Design the oil body of a prosthetic knee's damper. Heights are along its axis from the lower pivot. A piston for a 24 mm bore moves its lower face from 98.5 down to 54.8 mm. A rod guide, 25 mm across below an M27 x 1 thread, closes the top at 127 mm. A 28 mm reservoir piston moves its upper face between 34 and 44.5 mm, and an end fitting with two M4 screws, 18.5 mm to either side, closes the bottom at 17 mm. Two rotary valves in 8 mm liners with 12 mm collars stand 19 mm behind the axis and 13.5 mm to either side, with ports at 56.2 mm. One meters oil from the lower chamber to the reservoir, the other from the upper. Three check valves and a relief valve, 5.5 x 7.3 mm, refill and protect the chambers. A motor plate lies over the valves at 70 mm, on two M2.5 screws 24.5 mm behind the axis and 6 mm to either side. A valve cover is held from behind by two M2.5 screws at 59 mm, 5 mm to either side; its inside closes in from 25.4 mm behind the axis at 105 mm to 20.6 mm at 115 mm. An M5 oil filling nipple screws in from below, under the upper chamber's valve. Pressure reaches 210 bar. 2,500 a year.

Every joint under 210 bar is a possible leak, so barrel, reservoir and valve block are one piece. I mill it from 7075 and bore it from both ends.

The barrel is 31 mm across. The thinnest pressed wall round the bore, 3 mm at the guide's seat, would see 99 MPa at full pressure, well below the alloy's strength. The seat is 1 mm wider than the bore, so the piston's seal goes in clear of the upper port, and a 15° lead-in closes the seal gently.

A wall 9.5 mm thick parts lower chamber and reservoir. Two check valves and the relief valve stand in it on shoulders. The third check valve sits at the foot of a riser, drilled up a rib beside the barrel to the upper chamber. Five straight cross drillings at two levels join the valves, and each has a 4 mm seat at its mouth for a plug. The reservoir's wall is only 1.8 mm, as it never sees the 210 bar.

CAD program (build123d, mm):

```python
"""Cylinder."""

import math
from collections import namedtuple
from build123d import *

Bore = namedtuple("Bore", "at way d depth kind pitch drilled lead slope", defaults=("drill", 0, 0, 0, 45))
UP = (0, 0, 1)
DOWN = (0, 0, -1)
FORE = (-1, 0, 0)
INNER = (0, 1, 0)
OUTER = (0, -1, 0)
SIDES = (-1, 1)


def sin(degrees):
    return math.sin(math.radians(degrees))


def cos(degrees):
    return math.cos(math.radians(degrees))


def tan(degrees):
    return math.tan(math.radians(degrees))


BORE_D = 24
RESERVOIR_D = 28
BARREL_D = 31
BARREL = (17, 127)
CAP_THREAD = 27
CAP_CORE = 9.6
FINE = 1
GUIDE_SEAT = (25, 109)  # wider than the bore, so that the piston's seal goes in clear of the upper port: diameter and floor
WALL_Z = (44.5, 54)  # the wall between reservoir and lower chamber
BLOCK_Z, BLOCK_R, RIB_R, RIB_TOP = (37, 70), 15.8, 4.2, 107
RIB_STEP = (20, 114)  # the rib steps in under the valve cover's cone: radius and top
EYE_SCREWS = [(0, s * 18.5) for s in SIDES]  # they hold the lower eye square to the valve block
VALVE_X = 19
VALVE_Y = 13.5
LINER_D = 8
COLLAR_D = 12
COLLAR_H = 3.5
PORT_Z, GALLERY_Z, PASSAGE_D, WINDOW_D = 56.2, 45.5, 3.3, 2.5
PORT_SLANT = 33
UPPER_PORT = Bore((GUIDE_SEAT[0] / 2 - 2 * sin(PORT_SLANT), 0, 113.2), (sin(PORT_SLANT), 0, -cos(PORT_SLANT)), WINDOW_D, 13.5, "flat")  # from the guide's seat down into the riser
CARTRIDGE_D, CARTRIDGE_L, CARTRIDGES, RISER_SEAT_Z = 5.5, 7.3, [(-3, -5), (-3, 5), (5, 0)], 54.3
PLUG_D, PLUG_L, RISER_PLUG_D, RISER_PLUG_L = 4, 4, 6, 6.5
VALVE_BOSS = 9
PLATE_SCREWS = [(24.5, s * 6) for s in SIDES]
BLOCK_REAR = [(VALVE_X, -VALVE_Y, VALVE_BOSS), *[(*p, 4) for p in PLATE_SCREWS], (VALVE_X, VALVE_Y, VALVE_BOSS)]
BLOCK_BACK = PLATE_SCREWS[0][0] + 4
HOOD_HOLES = [Bore((BLOCK_BACK, s * 5, 59), FORE, 2.5, 5.3, "tap", 0.45, 6.5) for s in SIDES]
TO_FLEXION_VALVE = Vector(VALVE_X, -VALVE_Y, 0).normalized()
PASSAGES = [
    # lower chamber to flexion valve; extension valve to riser; the gallery under both valves; gallery to reservoir
    Bore(tuple(Vector(VALVE_X, -VALVE_Y, PORT_Z) + TO_FLEXION_VALVE * VALVE_BOSS), tuple(-TO_FLEXION_VALVE), PASSAGE_D, 21),
    Bore((VALVE_X, VALVE_Y + VALVE_BOSS, PORT_Z), OUTER, PASSAGE_D - 0.3, VALVE_Y + VALVE_BOSS),
    Bore((VALVE_X, VALVE_Y + VALVE_BOSS, GALLERY_Z), OUTER, PASSAGE_D, VALVE_Y + VALVE_BOSS),
    Bore((VALVE_X, -VALVE_Y - VALVE_BOSS, GALLERY_Z), INNER, PASSAGE_D, VALVE_Y + VALVE_BOSS),
    Bore((BLOCK_BACK, 0, GALLERY_Z), FORE, PASSAGE_D, 18),
]
PLUG_SEATS = [Bore(p.at, p.way, PLUG_D, PLUG_L) for p in PASSAGES]
CYLINDER_TOP_HOLES = [
    Bore((0, 0, BARREL[1]), DOWN, BORE_D, BARREL[1] - WALL_Z[1], "bore"),
    Bore((0, 0, BARREL[1]), DOWN, GUIDE_SEAT[0], BARREL[1] - GUIDE_SEAT[1], "bore"),
    Bore((0, 0, BARREL[1]), DOWN, CAP_THREAD, 8, "tap", FINE, CAP_CORE),
]
COLLAR_Z = BLOCK_Z[1] - COLLAR_H
LINER_Z = (49, COLLAR_Z - 2, COLLAR_Z)  # a valve liner's end, and both faces of its flange
SEAL_SLOPE = 15
RING_SLOPE = 30
SEAT_LEAD_IN = Bore((0, 0, BARREL[1] - CAP_CORE), DOWN, GUIDE_SEAT[0], 1, "bore", lead=0.45, slope=RING_SLOPE)
BORE_LEAD_IN = Bore((0, 0, GUIDE_SEAT[1]), DOWN, BORE_D, 3, "bore", lead=(GUIDE_SEAT[0] - BORE_D) / 2, slope=SEAL_SLOPE)
LINER_SEATS = [Bore((VALVE_X, s * VALVE_Y, LINER_Z[1]), DOWN, LINER_D, LINER_Z[1] - GALLERY_Z + 0.5, "ream", lead=0.4, slope=RING_SLOPE) for s in SIDES]
COLLAR_SEATS = [Bore((VALVE_X, s * VALVE_Y, BLOCK_Z[1]), DOWN, COLLAR_D + 0.2, BLOCK_Z[1] - LINER_Z[1], "flat") for s in SIDES]
RESERVOIR_BORE = Bore((0, 0, BARREL[0]), UP, RESERVOIR_D, WALL_Z[0] - BARREL[0], "bore", lead=0.6, slope=RING_SLOPE)
FILL_PORT = Bore((VALVE_X, VALVE_Y, BLOCK_Z[0]), UP, 5, 9.5, "tap", 0.8, 11)
CYLINDER_BOTTOM_HOLES = [
    Bore((VALVE_X, 0, BLOCK_Z[0]), UP, CARTRIDGE_D, RISER_SEAT_Z - BLOCK_Z[0], "ream"),
    Bore((VALVE_X, 0, BLOCK_Z[0]), UP, RISER_PLUG_D, RISER_PLUG_L, "flat"),
    *[Bore((*p, BARREL[0]), UP, 4, 9, "tap", 0.7, 11) for p in EYE_SCREWS],
]
CARTRIDGE_SEATS = [Bore((*p, WALL_Z[1]), DOWN, CARTRIDGE_D, CARTRIDGE_L, "ream", lead=0.3) for p in CARTRIDGES]
CYLINDER_JIG_HOLES = [
    *CARTRIDGE_SEATS,
    *[Bore((*p, WALL_Z[0]), UP, 4, 3) for p in CARTRIDGES],
    Bore((VALVE_X, 0, RISER_SEAT_Z), UP, PASSAGE_D + 0.7, 47.5),
    *PLUG_SEATS,
    *PASSAGES,
    FILL_PORT,
    *[Bore((*p, BLOCK_Z[1]), DOWN, 2.5, 6, "tap", 0.45, 7.5) for p in PLATE_SCREWS],
    *HOOD_HOLES,
]


def corners(points):
    """The edges round a polygon whose corners (u, v, radius) may be rounded: (start, end) or (start, middle, end)."""
    flat, runs = [Vector(p[0], p[1]) for p in points], []
    for k, p in enumerate(points):
        here = flat[k]
        if len(p) < 3:
            runs.append((here,))
            continue
        a, b = (flat[k - 1] - here).normalized(), (flat[(k + 1) % len(flat)] - here).normalized()
        half = math.acos(a.dot(b)) / 2
        reach, rise = p[2] / math.tan(half), p[2] / math.sin(half) - p[2]
        runs.append((here + a * reach, here + (a + b).normalized() * rise, here + b * reach))
    edges = []
    for run, following in zip(runs, runs[1:] + runs[:1]):
        edges += [run] * (len(run) == 3) + [(run[-1], following[0])] * ((run[-1] - following[0]).length > 1e-6)
    return edges


def sketch_of(plane, edges, grow=0):
    with BuildSketch(plane) as sketch:
        with BuildLine():
            for edge in edges:
                (ThreePointArc if len(edge) == 3 else Line)(*edge)
        make_face()
        if grow:
            offset(amount=grow)
    return sketch.sketch


def outline(plane, points, grow=0):
    return sketch_of(plane, corners(points), grow)


def belt(plane, circles, grow=0):
    """The outline of a band drawn round circles (u, v, radius), listed anticlockwise."""
    on = lambda c, t: (c[0] + (c[2] + grow) * math.cos(t), c[1] + (c[2] + grow) * math.sin(t))
    pairs = list(zip(circles, [*circles[1:], circles[0]]))
    turns = [math.atan2(b[1] - a[1], b[0] - a[0]) - math.acos((a[2] - b[2]) / math.dist(a[:2], b[:2])) for a, b in pairs]
    edges = []
    for k, (a, b) in enumerate(pairs):
        before, after = turns[k - 1], turns[k]
        edges += [(on(a, before), on(a, before + (after - before) % math.tau / 2), on(a, after)), (on(a, after), on(b, after))]
    return sketch_of(plane, edges)


def turned(profile, mode=Mode.ADD):
    """A profile (radius, z) revolved about z. A third number is the radius of the arc that leads to that point."""
    with BuildSketch(Plane.XZ) as sketch:
        with BuildLine():
            for a, b in zip(profile, [*profile[1:], profile[0]]):
                if len(b) == 3:
                    RadiusArc(a[:2], b[:2], b[2])
                else:
                    Line(a[:2], b)
        make_face()
    revolve(sketch.sketch, Axis.Z, mode=mode)


def boss(at, way, d, length, mode=Mode.ADD):
    add(Solid.make_cylinder(d / 2, length, Plane(at, z_dir=way)), mode=mode)


def drill_body(hole):
    """What a hole takes away; drilled and reamed holes and the core holes of small threads end in the drill's point."""
    r, core, depth = hole.d / 2, (hole.d - hole.pitch) / 2, hole.drilled or hole.depth
    point = 0.6 * core * (hole.kind in ("drill", "ream", "tap") and hole.d < 12)
    steps = [(0, 0), *[(r + hole.lead, 0)] * bool(hole.lead), (r, hole.lead / tan(hole.slope)), (r, hole.depth), *[(core, hole.depth), (core, depth)] * bool(hole.drilled), (0, depth + point)]
    section = Face(Wire.make_polygon([(u, 0, v) for u, v in steps]))
    return Plane(hole.at, z_dir=hole.way).location * Solid.revolve(section, 360, Axis.Z)


def machine(*holes):
    """Cuts holes, those that lie apart together."""
    batches = []
    for body in map(drill_body, holes):
        box = body.bounding_box(optimal=False)
        apart = lambda other: any(a > b for a, b in zip((*box.min, *other.min), (*other.max, *box.max)))
        batch = next((b for b in batches if all(apart(other) for _, other in b)), None)
        if batch is None:
            batches.append(batch := [])
        batch.append((body, box))
    for batch in batches:
        add([body for body, _ in batch], mode=Mode.SUBTRACT)


def round_piece(profile, grooves=(), holes=(), reliefs=()):
    """A turned piece with its outer grooves and round-bottomed reliefs (root diameter, from, to), and holes."""
    with BuildPart() as piece:
        turned(profile)
        for root, z0, z1 in grooves:
            turned([(root / 2, z0), (40, z0), (40, z1), (root / 2, z1)], Mode.SUBTRACT)
        for root, z0, z1 in reliefs:
            r = (z1 - z0) / 2
            revolve(outline(Plane.XZ, ((root / 2, z0, r), (40, z0), (40, z1), (root / 2, z1, r))), Axis.Z, mode=Mode.SUBTRACT)
        machine(*holes)
    return piece.part


def ring(bore, d, z0, z1):
    return round_piece([(bore / 2, z0), (d / 2, z0), (d / 2, z1), (bore / 2, z1)])


def barrel_outline(plane, grow=0):
    """The barrel with the rib that holds the riser."""
    return belt(plane, [(0, 0, BARREL_D / 2), (VALVE_X, 0, RIB_R)], grow)


def foot_outline(plane, ear=4):
    """The reservoir's barrel, with the ears for the lower eye's screws."""
    return belt(plane, [circle for p in EYE_SCREWS for circle in ((0, 0, BLOCK_R), (*p, ear))])


def block_outline(plane):
    return belt(plane, [(0, 0, BLOCK_R), (*EYE_SCREWS[0], 4), *BLOCK_REAR, (*EYE_SCREWS[1], 4)])


with BuildPart() as cylinder:
    extrude(foot_outline(Plane.XY.offset(BARREL[0])), BLOCK_Z[0] - BARREL[0], dir=UP)
    extrude(block_outline(Plane.XY.offset(BLOCK_Z[0])), BLOCK_Z[1] - BLOCK_Z[0], dir=UP)
    extrude(barrel_outline(Plane.XY.offset(BLOCK_Z[1])), RIB_STEP[1] - BLOCK_Z[1], dir=UP)
    add(ring(2 * RIB_STEP[0], 2 * BLOCK_BACK, RIB_TOP, RIB_STEP[1]), mode=Mode.SUBTRACT)
    boss((0, 0, RIB_STEP[1]), UP, BARREL_D, BARREL[1] - RIB_STEP[1])
    machine(*CYLINDER_TOP_HOLES, *COLLAR_SEATS, *LINER_SEATS, RESERVOIR_BORE, *CYLINDER_BOTTOM_HOLES, *CYLINDER_JIG_HOLES, SEAT_LEAD_IN, BORE_LEAD_IN, UPPER_PORT)

result = cylinder.part
```
